Design the front wall of a rover's controller box, 60 mm wide between acrylic side walls; it carries a radio cradle outside. Heights are from the base's top, sideways sizes from the wall's middle. The base has slots 10.3 x 3.3 mm, 3 mm deep, at ±15, and the lid rests on the wall at 55. Two cradle rails, 3 mm thick, centred at ±10, each have 10 mm long tabs at heights 22 and 39; the cradle floor has a 6 x 3 mm tab at height 14.5. The radio, 16 mm wide, covers heights 16 to 53. Its lead, 3.9 mm wide, turns inward at height 21 and must follow when the radio slides up 30 mm. The lead's plug, 12.3 x 4.9 mm, must pass inward. A crash puts 25 N on each rail. A hand may lean on the middle of the lid with 100 N. Yearly need: 500.

The lead has to travel with the radio and its plug has to get through, so one opening does both. A window 13 x 6 mm, at heights 46 to 52, passes the plug. A slot 6 mm wide runs from it down to height 19, below the lead's lowest point. The radio covers the whole opening when seated.

The wall is 3 mm acrylic, laser cut, 60 x 55 mm, cemented to its neighbours. Two 10 mm tabs locate it in the base. The cradle's slots have 0.3 mm play, and 0.4 mm radius reliefs against corner cracks.

In a crash the wall bends between its side edges: 25 N x 20 mm = 500 N mm. At its middle the openings leave 18.7 x 3 mm, so that is 18 MPa. The price of the tall opening is a strip only 3 mm high above the window. The lid rests on it, so it is the spot to watch when the top is loaded. At most half of the hand's 100 N comes down on this wall. Even if all of that bore on the strip's middle, 50 N x 13 mm / 4 = 163 N mm on 3 x 3 mm would make 36 MPa, about half of the 70 MPa at which acrylic breaks.

The part in CadQuery (millimetres):

```python
"""Front wall, drawn flat: y runs up from the base's top.
TOP_Z, RAIL_Z, WINDOW_Z and LEAD_SLOT_Z count from the base's underside, 3 lower."""

import cadquery as cq

SHEET = 3
INSIDE_W = 60
BOX_H = 58  # above the base
TAB = 10
PLAY = 0.3  # of a tab in its slot
RELIEF_R = 0.4  # in the corners of closed slots, against cracks
FRONT_TABS = (-15, 15)
TOP_Z = SHEET + BOX_H
CHANNEL_W = 17
RAIL_H = 45
RAIL_TABS = (9, 26)  # from the rail's foot
FLOOR_TAB = 6
WINDOW, WINDOW_Z = (13, 6), 52  # passes the radio's plug, behind the radio
LEAD_SLOT_W, LEAD_SLOT_Z = 6, 22  # runs down from the window: the radio's lead rides in it as the radio slides
RAIL_Z = TOP_Z - RAIL_H


def tab_slot(length):
    """The slot for a tab of that length, along x; the reliefs in its corners lie under the mating plate."""
    reliefs = (
        cq.Workplane("XY")
        .rarray(1, SHEET + PLAY - 2 * RELIEF_R, 1, 2)
        .slot2D(length + PLAY + 2 * RELIEF_R, 2 * RELIEF_R)
        .extrude(SHEET)
    )
    return cq.Workplane("XY").rect(length + PLAY, SHEET + PLAY).extrude(SHEET).union(reliefs)


def wall_outline(width, height, tabs):
    """A wall that stands on y = 0, with tabs below it."""
    feet = cq.Workplane("XY").pushPoints([(x, -SHEET / 2) for x in tabs]).rect(TAB, SHEET).extrude(SHEET)
    return cq.Workplane("XY").center(0, height / 2).rect(width, height).extrude(SHEET).union(feet)


def rounded_opening(width, height, y):
    """An opening with its corners rounded, centred on x = 0 and the given y."""
    return cq.Workplane("XY").center(0, y).rect(width, height).extrude(SHEET).edges("|Z").fillet(1)


wall = wall_outline(INSIDE_W, BOX_H - SHEET, FRONT_TABS)

rail_slot = tab_slot(TAB).rotate((0, 0, 0), (0, 0, 1), 90)
floor_slot = tab_slot(FLOOR_TAB)
rail_x = (CHANNEL_W + SHEET) / 2
for x in (-rail_x, rail_x):
    for y in RAIL_TABS:
        wall = wall.cut(rail_slot.translate((x, RAIL_Z - SHEET + y, 0)))
wall = wall.cut(floor_slot.translate((0, RAIL_Z - SHEET / 2, 0)))

window_y = WINDOW_Z - SHEET
lead_slot_h = WINDOW_Z - LEAD_SLOT_Z
wall = wall.cut(rounded_opening(*WINDOW, window_y))
wall = wall.cut(rounded_opening(LEAD_SLOT_W, lead_slot_h, window_y - lead_slot_h / 2))

result = wall
```
